Where a load port hands wafers to its tool, an optical sensor looks straight up past their edges to find any that protrude, and this part holds it upright on the table. The sensor's back must stand 21 mm in front of the port's mounting plate, with its two M3 screws 16 mm above the table, 12.7 mm to either side of the middle, and reaching 5.2 mm past that back; the table has M3 threads 17 mm from the plate, 5 mm to either side. A hood closes the space 30 mm above the table and its posts stand 45 mm to each side; the sensor weighs 13 g, the place is a cleanroom, and 100 are needed a year.

The sensor needs an upright face and the table a level one, and a small rectangular block gives both square to each other. That squareness matters because the beam must rise parallel to the wafers' edges. It is milled from aluminium 6061-T6.

The block is 8 mm thick, so the sensor's screws, which reach in 5.2 mm, find M3 thread all the way. It is 40 mm wide, which backs the whole pair of screws and stays well inside the hood's posts. Its 20 mm height carries the threads at 16 mm and leaves 10 mm under the hood for the heads of the screws that hold it down.

Those screws pass through the full height in 3.4 mm holes at the middle of the thickness. They sit only 5 mm from the centre line, so 4.5 mm of metal separates them from the sensor's threads.

The model, in CadQuery:

```python
"""Sensor mount. The sensor's back lies on x = 0, which is 21 mm in front of the mounting plate;
+x points to the plate, y = 0 is the middle, and the table's top is z = 0."""

import cadquery as cq

CLEAR = {3: 3.4, 4: 4.5, 5: 5.5, 6: 6.6, 8: 9}  # clearance holes to ISO 273
HOOD_UNDER = 30
SENSOR_BEHIND = 14
SENSOR_PITCH = 25.4
MOUNT_T = 8
MOUNT_H = 20
MOUNT_HALF = 20
MOUNT_Y = 5
MOUTH_SENSOR_Z = HOOD_UNDER

MOUTH_SENSOR_HOLES = [(s * SENSOR_PITCH / 2, MOUTH_SENSOR_Z - SENSOR_BEHIND) for s in (-1, 1)]

mount = (
    cq.Workplane("XY")
    .box(MOUNT_T, 2 * MOUNT_HALF, MOUNT_H, centered=(False, True, False))
    .copyWorkplane(cq.Workplane("YZ"))
    .pushPoints(MOUTH_SENSOR_HOLES)
    .circle(3 / 2)
    .cutBlind(MOUNT_T)
    .copyWorkplane(cq.Workplane("XY"))
    .pushPoints([(MOUNT_T / 2, MOUNT_Y), (MOUNT_T / 2, -MOUNT_Y)])
    .circle(CLEAR[3] / 2)
    .cutBlind(MOUNT_H)
)

result = mount
```
